A commutator's copper bars are held in an insulating moulding, which is too brittle to be pressed onto a shaft. This part goes between the two.

Measured from its front end:
- The shaft's seat is 38.03 mm, knurled, and runs from 0 to 52 mm. The commutator is pushed on from the rear.
- The bars lie from 3 to 48 mm, with their roots on a 55 mm diameter; at least 2.5 mm of insulation must fit beneath them.
- The moulding is formed round the part and must not creep along it.
- Brush drag is about 0.25 N m, and the speed is 2,000 rpm. The commutator has about 6% of the armature's inertia, so the motor's peak torque of 72 N m puts about 4.3 N m more through the moulding.
- Temperatures reach about 170 °C.
- 3,000 are needed a year.

The bush takes the press fit so that the moulding does not have to. Steel suits that, and 11SMnPb30 turns quickly from tube, with outside, groove and bore in one chucking.

A 38 mm bore gives 0.03 mm of interference on the seat. Its front edge has a 0.5 mm lead-in, since that end meets the shaft first. The outside is 49 mm, which makes the wall 5.5 mm and leaves 3 mm for insulation under the bars.

A smooth cylinder could let the moulding slide. A groove 20 mm wide, turned down to 46 mm in the middle, gives it a 1.5 mm shoulder each way. Round the axis, drag and hard acceleration together bring about 4.6 N m. At a radius of 24.5 mm that is 190 N, spread over some 7,800 mm² of steel, or 0.024 MPa, so I leave that to the grip of the moulding. The bush is 52 mm long, the full length of the seat.

The model, in CadQuery:

```python
"""Commutator bush. Z runs to the rear from the front of the bars, so the bush's front end is at -3."""

import cadquery as cq

LEAD_IN = 0.5
COMMUTATOR_LENGTH = 45
COMMUTATOR_SEAT = 38
HUB_FRONT_WALL = 3
HUB_REAR_WALL = 4
BUSH_D, BUSH_GROOVE = 49, (46, 20)  # the groove, diameter and width, keys the moulding


def bush_outline():
    """(radius, z) along the bush's outside."""
    rim, groove, middle = BUSH_D / 2, BUSH_GROOVE[0] / 2, COMMUTATOR_LENGTH / 2
    start, end = middle - BUSH_GROOVE[1] / 2, middle + BUSH_GROOVE[1] / 2
    return [(rim, -HUB_FRONT_WALL), (rim, start), (groove, start), (groove, end), (rim, end), (rim, COMMUTATOR_LENGTH + HUB_REAR_WALL)]


bore, front, rear = COMMUTATOR_SEAT / 2, -HUB_FRONT_WALL, COMMUTATOR_LENGTH + HUB_REAR_WALL
bush = (
    cq.Workplane("XZ")
    .polyline([(bore + LEAD_IN, front), *bush_outline(), (bore, rear), (bore, front + LEAD_IN)])
    .close()
    .revolve(360, (0, 0, 0), (0, 1, 0))
)

result = bush
```
